A servo motor stands out from the side of a robot's elbow and needs a cover against spatter and knocks. Datum: the motor's axis, where it leaves the casting's machined face.

- The motor is 80 mm square and reaches 123 mm out from the face.
- Two plugs point rearward. They end 39 mm behind the axis, 10 mm above and below it, 113 mm out.
- Their leads, 8 and 6 mm thick, come in from above, 63 mm behind the axis and 104 mm out, through a grommet for a 24 mm hole.
- The face has M4 threads 28 mm ahead of and behind the axis, each 62 mm above and below it. To the rear it ends at a radius of 76 mm.

The motor's skin reaches about 70 °C. We need 100 a year.

At 100 a year a mould would not pay, so this box is printed in ASA, which keeps its shape beside a warm motor. Walls are 3 mm.

Depth is 130 mm, which leaves 4 mm beyond the motor's end. The rear wall stands 92 mm behind the axis, so the leads have about 48 mm behind the plugs to turn upward. There the rim overhangs the casting's face. Alone it would leave a gap open to the air, 100 mm high, 13 mm wide level with the axis and about 20 mm at the upper corner, and spatter could get in there to the leads and plugs. A 3 mm web level with the rim closes the gap, from the rear wall in to a radius of 72 mm, so that it laps 4 mm over the face. The 24 mm grommet hole is in the top wall.

Four ears, 7 mm thick, take the M4 screws outside the box, where a key reaches them straight on.

The part prints standing on its outer face. The bevel round that face is 9 mm at 45°, and the walls lean only 2 mm over their height, so the shell needs no support. The ears and the web do. The corners are rounded to 9 mm.

CAD program (build123d, mm):

```python
"""Cover for the elbow's motor. x points ahead, y out along the motor's axis, z up; the casting's face lies at y = 2."""

import math
from collections import namedtuple
from functools import cache
from build123d import *

UP = (0, 0, 1)
FRONT = (1, 0, 0)
LEFT = (0, 1, 0)
RIGHT = (0, -1, 0)
CLEARANCE = {3: 3.4, 4: 4.5, 5: 5.5, 6: 6.6, 8: 9, 10: 11, 12: 13.5, 16: 17.5}
Bolts = namedtuple("Bolts", "points way m length grip")  # points on the joint face; way: toward the heads


def frame(at, way, x=None):
    """A plane at that point with its z along way."""
    return Plane(origin=at, z_dir=way, x_dir=x or (LEFT if abs(way[0]) > 0.9 else FRONT))


def corners(x, y, z, centre=(0, 0)):
    return [(centre[0] + i * x, centre[1] + j * y, z) for i, j in ((1, 1), (-1, 1), (-1, -1), (1, -1))]


J3_NEAR = 2
J3_COVER_OUTLINE, J3_COVER_DEEP = [(-92, -34), (-76, -54), (48, -54), (82, -6), (82, 30), (62, 52), (-80, 52), (-92, 40)], 130
J3_COVER_BOLTS = Bolts([(x, J3_NEAR, z) for x in (-28, 28) for z in (-62, 62)], LEFT, 4, 16, 7)
J3_LEADS, LEAD_HOLE = (-63, 106, 50.3), 24
COVER_WALL = 3
J3_COVER_WEB = J3_COVER_OUTLINE[:2] + [(-40, -54), (-40, 52)] + J3_COVER_OUTLINE[6:]  # the rear of the outline, where the rim overhangs the casting's face
J3_WEB_RADIUS = 72  # the web reaches in so far; the face ends at 76


def round_solid(at, way, outline):
    """A solid of revolution from (radius, height along way) corners."""
    plane = frame(at, way)
    section_ = Face(Wire.make_polygon([plane.from_local_coords((r, 0, h)) for r, h in outline]))
    return Solid.revolve(section_, 360, Axis(at, way))


def cut_all(points, way, outline):
    add([round_solid(p, way, outline) for p in points], mode=Mode.SUBTRACT)


def outline_face(plane, points, radius=0):
    flat = Face(Wire.make_polygon([(u, v, 0) for u, v in points]))
    flat = flat.fillet_2d(radius, flat.vertices()) if radius else flat
    return plane * flat


def box_points(width, height, centre=(0, 0)):
    return [p[:2] for p in corners(width / 2, height / 2, 0, centre)]


def offset_outline(plane, points, inset, radius):
    """The outline drawn in by inset all round."""
    ring = [Vector(*p) for p in points]
    turn = math.copysign(1, sum(a.cross(b).Z for a, b in zip(ring, ring[1:] + ring[:1])))
    inward = [Vector(0, 0, turn).cross(b - a).normalized() for a, b in zip(ring, ring[1:] + ring[:1])]
    return outline_face(plane, [tuple(p + (m + n) * (inset / (1 + m.dot(n))))[:2] for p, m, n in zip(ring, inward[-1:] + inward, inward)], radius)


def side_plane(y):
    """The plane across the arm at y, with points as (x, z)."""
    return frame((0, y, 0), RIGHT)


def ring_outline(inside, outside, start, end):
    return [(inside / 2, start), (outside / 2, start), (outside / 2, end), (inside / 2, end)]


def hood(y, points, high, bevel, inset):
    """A faceted hood over an outline, toward +y; inset shrinks it all round."""
    def wire(at, less):
        return offset_outline(side_plane(y + at), points, less + inset, 9 - inset).outer_wire()
    return Solid.make_loft([wire(0, 0), wire(high - bevel - inset / 2, 2), wire(high - inset, 2 + bevel - inset / 2)], ruled=True)


@cache
def make_j3_cover():
    with BuildPart() as part:
        add(hood(J3_NEAR, J3_COVER_OUTLINE, J3_COVER_DEEP, 9, 0))
        for x, y, z in J3_COVER_BOLTS.points:
            extrude(outline_face(side_plane(y), box_points(14, 20, (x, z - math.copysign(3.5, z))), 5), J3_COVER_BOLTS.grip, dir=LEFT)
        add(hood(J3_NEAR, J3_COVER_OUTLINE, J3_COVER_DEEP, 9, COVER_WALL), mode=Mode.SUBTRACT)
        web = Solid.extrude(offset_outline(side_plane(J3_NEAR), J3_COVER_WEB, COVER_WALL / 2, 0), (0, COVER_WALL, 0))  # it starts in the middle of the walls
        add(web & round_solid((0, J3_NEAR, 0), LEFT, ring_outline(2 * J3_WEB_RADIUS, 220, -1, COVER_WALL + 1)))
        cut_all(J3_COVER_BOLTS.points, LEFT, ring_outline(0, CLEARANCE[4], 0, J3_COVER_BOLTS.grip))
        cut_all([J3_LEADS], UP, ring_outline(0, LEAD_HOLE, -8, 2))
    return part.part


result = make_j3_cover()
```
